The sliding bumper of a round floor robot is open below, and this part closes it. From the robot's centre and the floor, front at −y: the bumper's wall ends 20 mm up, between radii 166.5 and 170, as do six bosses for 2.2 mm screws at radius 162, 15°, 39.6° and 83.5° each side of the front. The fixed belly rises from radius 141 at 14 mm to 150 at 22 mm, then runs level to a wall at 155. The bumper moves 4 mm rearward, toward body joints that pass x ±167.5, y 4.2 at 19°. Downward sensors, 21 × 6.6 mm, sit at radius 156 in front and 152.3 at ±72.8°; brush bowls 80 mm wide centre on x ±100, y −92. Keep 15 mm off the floor. 100,000 a year.

The strip has to hide the gap behind the bumper without ever touching the belly. Its inner edge lies at radius 153, so it reaches 2 mm under the fixed wall. Pushed back by 4 mm it stands at 149, and the sloping belly at that height is at 147.75. That leaves 1.25 mm. An edge at radius 152 would leave 0.25 mm, which is too little: the screw holes let the strip slip back by 0.15 mm, and a change of 0.1% in the shrinkage moves its edge by another 0.15 mm.

It is a flat ABS moulding, 3 mm thick, with its underside 17 mm above the floor. Screw heads sink 1.2 mm into counterbores. Low ribs on top fit inside the bumper's wall with 0.2 mm of room and guide the strip into place. The screws locate it: their 2.5 mm holes leave 0.15 mm of play each way, so they stop it before the ribs touch.

The ends follow the slanted joints 5 mm ahead of them, which leaves 1 mm at full travel. Notches keep the view of the three sensors free over the bumper's whole travel, and two conical scallops carry the slope of the brush bowls on to the rim. Notches that fit the sensors only while the bumper stands forward, the front one with its edge at y −159.7, would at full travel cover 3.6 mm of the 6.6 mm front sensor and about 4 mm of the front ends of the other two, and a covered sensor can miss a stair. So the edge of the front notch lies at y −164.2 and comes back to −160.2, which is 0.9 mm ahead of its sensor, and the side notches still end 0.8 mm ahead of theirs. Play and shrinkage can take 0.3 mm of that. In return the gap shows from below within the notches, about 2.5 mm wide ahead of the front sensor. Everything draws vertically, so the mould has no slides.

CAD program (OpenSCAD, mm):

```openscad
// Bumper strip.

$fn = 96;

WALL = 3.5;
RIB = 1.5;
DRAFT = 1.0;
SMALL_CLEAR = 2.5;
BUMPER_R = 170;
BODY_R = 167.5;
// slanted joint of body and bumper, at the rim
SPLIT_Y = 4.2;
SPLIT_ANGLE = 19;
SPLIT_GAP = 5;
STRIP_Z = 17;
STRIP_R = 153;
STRIP_SCREW_R = 162;
STRIP_SCREW_ANGLES = [15, 39.6, 83.5, -15, -39.6, -83.5];
BUMPER_Z = 20;
SCALLOP_AT = [103, -86.5];
SCALLOP_R = 29;

rim = BUMPER_R - WALL - 0.2;
eps = 0.01;
RIM_FN = 720;  // facets of the large radii

function unit(v) = v / norm(v);

// Points of the arc that rounds the corner here, between its neighbours
function rounded(before, here, after, radius, steps = 16) =
    let (
        back = unit(before - here),
        on = unit(after - here),
        half = acos(back * on) / 2,
        centre = here + unit(back + on) * radius / sin(half),
        first = here + back * radius / tan(half) - centre,
        start = atan2(first[1], first[0]),
        sweep = sign(cross(on, back)) * (180 - 2 * half)
    )
    [for (k = [0:steps])
        let (a = start + sweep * k / steps)
        centre + radius * [cos(a), sin(a)]];

function xy(c) = [c[0], c[1]];

// Points of the outline through corners [x, y] or [x, y, radius]
function outline(corners) =
    let (n = len(corners))
    [for (k = [0:n - 1])
        let (c = corners[k])
        each (len(c) < 3
            ? [xy(c)]
            : rounded(xy(corners[(k + n - 1) % n]), xy(c), xy(corners[(k + 1) % n]), c[2]))];

// Corners on one side, followed by their mirror images on the other
function across(half) = concat(half, [
    for (k = [len(half) - 1:-1:0])
        let (c = half[k])
        len(c) < 3 ? [-c[0], c[1]] : [-c[0], c[1], c[2]]
]);

// Revolves the section through corners [radius, z] about z
module turned(corners, arc = 360, start = 0) {
    rotate([0, 0, start])
        rotate_extrude(angle = arc)
            polygon(outline(corners));
}

module pocket(corners, start, end) {
    translate([0, 0, start])
        linear_extrude(end - start)
            polygon(outline(corners));
}

module both_sides() {
    for (m = [0, 1])
        mirror([m, 0, 0])
            children();
}

// All that lies behind the slanted joint between body and bumper
function joint_y(x, shift) = SPLIT_Y + shift + (x - BODY_R) * tan(SPLIT_ANGLE);
function rear_zone(shift = 0) = across([
    [125, joint_y(125, shift)],
    [200, joint_y(200, shift)],
    [200, 200]
]);

module strip() {
    turned([
        [STRIP_R, BUMPER_Z],
        [STRIP_R + 0.3, STRIP_Z],
        [BUMPER_R - 1.3, STRIP_Z, 1.2],
        [BUMPER_R - 1, BUMPER_Z]
    ], arc = 200, start = 170, $fn = RIM_FN);

    // ribs that guide it into the bumper
    for (r = [[-79, -44], [-35, -19], [19, 35], [44, 79]])
        turned([
            [rim - 1.3, BUMPER_Z - 0.5],
            [rim, BUMPER_Z - 0.5],
            [rim - 0.1, BUMPER_Z + RIB],
            [rim - 1.2, BUMPER_Z + RIB]
        ], arc = r[1] - r[0], start = r[0] - 90, $fn = RIM_FN);
}

module screw_hole() {
    depth = 1.2;
    translate([0, 0, STRIP_Z - eps])
        cylinder(h = depth + eps, r1 = 5.2 / 2 + eps * tan(DRAFT), r2 = 5.2 / 2 - depth * tan(DRAFT));
    translate([0, 0, STRIP_Z - eps])
        cylinder(h = BUMPER_Z - STRIP_Z + 2 * eps, d = SMALL_CLEAR);
}

difference() {
    strip();

    pocket(rear_zone(-SPLIT_GAP), STRIP_Z - 1, BUMPER_Z + 3);

    // Notches that clear the cliff sensors over the bumper's whole travel, and scallops that carry the brush bowls on
    pocket(across([[19.5, -148], [18, -153], [15.5, -164.2, 7]]), STRIP_Z - 1, BUMPER_Z + 3);
    both_sides()
        pocket([
            [153.8, 5],
            [153.2, -23.5, 4],
            [158.5, -27.5, 6],
            [152.5, -59.5, 7],
            [138, -62.4],
            [140, 5]
        ], STRIP_Z - 1, BUMPER_Z + 3);
    both_sides()
        translate(SCALLOP_AT)
            turned([
                [0, STRIP_Z - 0.5],
                [SCALLOP_R + 3.6, STRIP_Z - 0.5],
                [SCALLOP_R, BUMPER_Z - 0.8],
                [SCALLOP_R, BUMPER_Z + 0.5],
                [0, BUMPER_Z + 0.5]
            ], $fn = 240);

    for (a = STRIP_SCREW_ANGLES)
        rotate([0, 0, a - 90])
            translate([STRIP_SCREW_R, 0, 0])
                screw_hole();
}
```
